Four M8 x 1.25 screws clamp a current transformer to a busbar. Each needs a durable thread in the cast epoxy body, and this part provides it. The part is cast in, held on a threaded pin of the mould.

Datum is the part's upper face, flush with the floor of a 15 mm wide recess. The body's underside is 13.6 mm below it, and the screw passes right through. At its lowest setting the screw's top is 3.5 mm below the datum, its last 0.8 mm chamfered; at least 8 mm of full thread must still engage.

A heavy-handed fitter produces 4,300 N along the screw, pushing this part upward, together with 4 N m of torque. Keep the pressure on the epoxy below 50 MPa. The part is live with the bar, in dry cabinet air. Make 20,000 a year.

Free-cutting brass turns, knurls and taps quickly from bar, and doesn't rust in the thread.

The insert is 13 mm long, tapped right through. With the screw at its lowest, 9.5 mm of it lies in the thread, or 8.7 mm without the chamfer.

Upward force goes into the epoxy through shoulders. The outside is 14 mm across, cut down to 10.8 mm at both ends and in a middle groove, which leaves two collars. Each upper shoulder has π/4 × (14² - 10.8²) = 62 mm². Two of them carry 4,300 N at 35 MPa; one alone would reach 69 MPa and break the limit.

The upper collar starts 3.5 mm down, so there is epoxy above it to push against. The necks keep 1.4 mm of brass outside the thread's major diameter. A knurl on the collars takes the torque.

CAD program (build123d, mm):

```python
"""Clamp insert."""

from build123d import *

CLAMP_D = 8
NUT_D, NUT_L, NUT_NECK = 14, 13, 10.8  # clamp insert, bare at both ends
NUT_GROOVES = [(0, 3.5), (6, 9), (11, NUT_L)]  # necks and anchor groove: from and to below the face


def grooved(diameter, length, neck, grooves):
    """The outside of an insert, from its face down."""
    # The knurl on its collars is drawn plain
    with BuildPart() as part:
        with BuildSketch(Plane.XZ):
            Rectangle(diameter / 2, length, align=(Align.MIN, Align.MAX))
            for start, end in grooves:
                with Locations((diameter / 2, -start)):
                    Rectangle((diameter - neck) / 2, end - start, align=Align.MAX, mode=Mode.SUBTRACT)
        revolve(axis=Axis.Z)
    return part.part


with BuildPart() as insert:
    add(grooved(NUT_D, NUT_L, NUT_NECK, NUT_GROOVES))
    Hole(CLAMP_D / 2)

result = insert.part
```
